Design the carriage body of a ball screw slide: it joins the ball nut to the guide block and carries the customer's tooling. Everything is measured from the screw axis.

- Below: guide block, top face 16.5 under the axis, 27 wide with a ground reference side, four M3 threads 3.5 deep on 20 across x 15 along. The base's walls start 14 from the centre, 18.5 under the axis.
- Nut: barrel 28, length 42, with a flange 30 square and 5 thick at the motor end, four 3.4 holes on a 24 square. It needs 0.1 a side to centre itself. The flange must touch the motor-end stop before the body does.
- The 16 mm screw runs right through.
- On top: four M4 on a 30 square. Customers also bolt M4 brackets and M5 flags to both sides.

Loads are 376 N along the axis at the top face and 20 kg down, and 1,240 N on the end face away from the motor if it is driven against its stop. Length up to 65. Yearly need: 1,000.

Bore, flange seat and long faces must run true to each other, so they are milled in one set-up from 6061-T6 bar. The block is 60 x 42 x 33 mm, 34.5 high over its shoulder, anodised.

The nut's bore is 28.2, and the square pocket is 4.7 deep, leaving the flange 0.3 proud to meet the stop first. Beyond the nut an 18.5 hole clears the screw.

The guide block's screws fall under the nut. I reach them by 6.2 mm holes from the top, leaving 3 mm under the heads. Their heads are low buttons, as a 3 mm high cap head would foul the barrel. These screws therefore go in before the nut.

A shoulder 1.5 deep lies on the guide's reference side and squares the block, clearing the base wall by 0.5.

The top M4 threads cross the upper side ones 5 mm down, which limits screw length where both are used.

The model, in CadQuery:

```python
"""Nut block. The origin is on the screw's axis, in the face toward the motor; x runs across the slide, y up and z away from the motor."""

import cadquery as cq

PITCH = {2: 0.4, 2.5: 0.45, 3: 0.5, 4: 0.7, 5: 0.8}
CLEARANCE = {2.5: 2.9, 3: 3.4, 5: 5.8}
MOUTH = 0.25  # chamfer of a tapped hole
EDGE = 0.3  # chamfer of outside edges
FLOAT = 0.1  # play a side, within which the screw centres the nut before it is tightened
AXIS_H = 43  # screw above the underside of the slide's base
BED_H = 13.5
GUIDE_W = 27
GUIDE_H = 13
GUIDE_ACROSS = 20
GUIDE_ALONG = 15
GUIDE_M = 3
BLOCK_L = 60
BLOCK_W = 42
BLOCK_R = 0.5
BLOCK_H = 2 * (AXIS_H - BED_H - GUIDE_H)
EXIT_D, ACCESS_D = 18.5, 6.2
ACCESS_FLOOR = 3  # metal under the heads of the guide block's screws
LOAD_M, LOAD_PITCH, SIDE_LOAD_DROP = 4, 30, 7
TOP_THREAD, TOP_DRILL, SIDE_THREAD, SIDE_DRILL, PAIR_DRILL = 8, 10, 6.5, 8.3, 12
PAIR_PITCH, FLAG_M, FLAG_AT = 16, 5, 5  # the pair nearest the motor takes a switch flag or a cable bracket
FLAG_THREAD, FLAG_DRILL = 5.6, 7
SHOULDER_W, SHOULDER_H, SHOULDER_L = 3, 1.5, 20  # lies on the guide block's reference side, and squares the block to the rail
NUT_D, FLANGE_W, FLANGE_T, FLANGE_R, FLANGE_PROUD = 28, 30, 5, 3, 0.3  # the ball nut's barrel and flange
NUT_BORE_D, NUT_BORE_DEPTH, POCKET_W, POCKET_DEPTH = NUT_D + 2 * FLOAT, 43, FLANGE_W + 4 * FLOAT, FLANGE_T - FLANGE_PROUD
NUT_M = 3
NUT_PITCH = 24
NUT_THREAD = 6
NUT_DRILL = 7

SIDE_HOLES = [(BLOCK_H / 2 - SIDE_LOAD_DROP, (BLOCK_L + side * LOAD_PITCH) / 2) for side in (-1, 1)]
PAIR_HOLES = [(side * PAIR_PITCH / 2, BLOCK_L / 2) for side in (-1, 1)]
FLAG_HOLES = [(side * PAIR_PITCH / 2, FLAG_AT) for side in (-1, 1)]


def tapped(size, thread, drill):
    """The room of a tapped hole under z = 0: mouth, thread and the drilled end."""
    r, core = size / 2, (size - PITCH[size]) / 2
    return (
        cq.Workplane("XZ")
        .polyline([(0, 0), (r + MOUTH, 0), (r, -MOUTH), (r, -thread), (core, -thread), (core, -drill), (0, -drill)])
        .close()
        .revolve(360, (0, 0), (0, 1))
        .val()
    )


def rim(part, diameter, z):
    """The round edges of that diameter at that height."""
    return (
        part.edges("%CIRCLE")
        .filter(lambda e: abs(2 * e.radius() - diameter) < 1e-3 and abs(e.Center().z - z) < 1e-3)
        .vals()
    )


top_hole, nut_hole = tapped(LOAD_M, TOP_THREAD, TOP_DRILL), tapped(NUT_M, NUT_THREAD, NUT_DRILL)
side_holes = [(SIDE_HOLES, tapped(LOAD_M, SIDE_THREAD, SIDE_DRILL)),
              (PAIR_HOLES, tapped(LOAD_M, SIDE_THREAD, PAIR_DRILL)),
              (FLAG_HOLES, tapped(FLAG_M, FLAG_THREAD, FLAG_DRILL))]

block = (
    cq.Workplane("XY")
    .rect(BLOCK_W, BLOCK_H)
    .extrude(BLOCK_L)
    .edges("|Z and >Y")
    .fillet(BLOCK_R)
    .edges("<Z or >Z or (|Z and <Y)")
    .chamfer(EDGE)
)
shoulder = cq.Workplane("XY").box(SHOULDER_W, SHOULDER_H, SHOULDER_L).translate(
    ((GUIDE_W + SHOULDER_W) / 2, -(BLOCK_H + SHOULDER_H) / 2, BLOCK_L / 2)
)
block = block.union(shoulder).faces("<Y").edges().chamfer(EDGE)

pocket = cq.Workplane("XY").rect(POCKET_W, POCKET_W).extrude(POCKET_DEPTH).edges("|Z").fillet(FLANGE_R)
block = (
    block.cut(cq.Workplane("XY").circle(EXIT_D / 2).extrude(BLOCK_L))
    .cut(pocket)
    .cut(cq.Workplane("XY").circle(NUT_BORE_D / 2).extrude(NUT_BORE_DEPTH))
)
mouth = block.faces("<Z").val().innerWires()[0].Edges()
block = block.newObject(
    list(mouth) + rim(block, NUT_BORE_D, POCKET_DEPTH) + rim(block, EXIT_D, BLOCK_L)
).chamfer(EDGE)

pocket_floor = cq.Workplane(cq.Plane((0, 0, POCKET_DEPTH), (1, 0, 0), (0, 0, -1)))
block = block.cut(
    pocket_floor.rarray(NUT_PITCH, NUT_PITCH, 2, 2).eachpoint(lambda loc: nut_hole.moved(loc), True)
)

top = cq.Workplane("ZX", origin=(0, BLOCK_H / 2, BLOCK_L / 2))
block = (
    block.copyWorkplane(top)
    .rarray(GUIDE_ALONG, GUIDE_ACROSS, 2, 2)
    .cboreHole(CLEARANCE[GUIDE_M], ACCESS_D, BLOCK_H - ACCESS_FLOOR)
)
block = block.cut(
    top.rarray(LOAD_PITCH, LOAD_PITCH, 2, 2).eachpoint(lambda loc: top_hole.moved(loc), True)
)

for side in (-1, 1):
    # local y runs along side * z
    flank = cq.Workplane(cq.Plane((side * BLOCK_W / 2, 0, 0), (0, 1, 0), (side, 0, 0)))
    for places, hole in side_holes:
        block = block.cut(
            flank.pushPoints([(y, side * z) for y, z in places]).eachpoint(lambda loc: hole.moved(loc), True)
        )

result = block
```
